We need the contact that cuts through a wire's insulation and grips the copper, in a punch-down block. Let z 0 be the top of the block's floor.

The floor is 1.2 thick, with a seat 1.3 x 0.5 through it. Under it lies a 1.6 board with a 1.5 hole, where the part is soldered. Above the floor it has a chamber 3.15 x 1.0, and the block's top is at z 12.3. The wire crosses the chamber's 1.0 side, comes down from above and stops with the underside of its insulation at z 6.5.

Copper is solid, 0.40 to 0.57 across, about 1 mm over the insulation. The joint carries 1.5 A for the life of the building wiring, indoors. The part must stay in the block before soldering. Annual need is 3.84 million.

The slot must grip the thinnest copper, 0.40, so it is 0.33 wide. A V-shaped mouth, 2 wide and 1.2 deep, leads the wire in.

The two tines, 1.28 wide each, start at z 3 and end at z 10. The wire rests about 4 above their root, whose rounded corners of 0.15 ease the stress. Copper of 0.57 spreads each tine by up to 0.12. To spring that far, a tine would have to bear 3 x 110,000 x 1.28 x 0.12 / (2 x 4²), about 1,600 MPa, and hard phosphor bronze yields at some 600. Even if the copper and the root give a little, the tines take a lasting set, and their tips may push against the chamber, so that joint needs a test. A blade that has held 0.57 copper may no longer grip 0.40, so the test must cover that change of wire too. At 2.9 wide overall, the blade has 0.12 of room at each side of its chamber.

Phosphor bronze 0.4 thick is springy and carries 1.5 A easily: the tines have about 0.5 mm² each. Tin plating suits solder and copper.

Shoulders stop the blade on the floor. Barbs 1.4 across bite into the 1.3 seat, and the pointed tail ends 1.4 below the board. It is flat, so a fast progressive die makes it without a bend.

CAD program (FreeCAD, mm):

```python
"""Blade."""

import FreeCAD as App
import Part
from FreeCAD import Vector

WALL = 1.2
TAIL_L = 3
BLADE_W, BLADE_H, BLADE_T, BLADE_TAIL = 2.9, 10, 0.4, 1.2
BARB_W = 1.4
BARB_Z = -0.5
BLADE_SLOT = 0.33
SLOT_L = 7
SLOT_R = 0.15
SLOT_MOUTH = (2, 1.2)


def mirrored(half):
    """A whole outline from its right half."""
    return half + [(-x, y) for x, y in reversed(half)]


def blade_outline():
    """Right half of the blade, from the tail's tip up to the tine's tip."""
    tip, tail = -WALL - TAIL_L, BLADE_TAIL / 2
    barb = [(tail, -WALL), (BARB_W / 2, BARB_Z), (tail, BARB_Z)]
    return [(tail / 2, tip), (tail, tip + tail), *barb, (tail, 0), (BLADE_W / 2, 0), (BLADE_W / 2, BLADE_H)]


def blade_slot():
    """Right half of the wire slot with its V mouth, from the top down."""
    return [(SLOT_MOUTH[0] / 2, BLADE_H), (BLADE_SLOT / 2, BLADE_H - SLOT_MOUTH[1]), (BLADE_SLOT / 2, BLADE_H - SLOT_L)]


points = [Vector(-BLADE_T / 2, y, z) for y, z in mirrored(blade_outline() + blade_slot())]
blade = Part.Face(Part.makePolygon(points + points[:1])).extrude(Vector(BLADE_T, 0, 0))

slot_bottom = [
    e
    for e in blade.Edges
    if abs(e.CenterOfMass.x) < 1e-6 and abs(e.CenterOfMass.z - (BLADE_H - SLOT_L)) < 1e-6
]

result = blade.makeFillet(SLOT_R, slot_bottom)
Part.show(result)
```
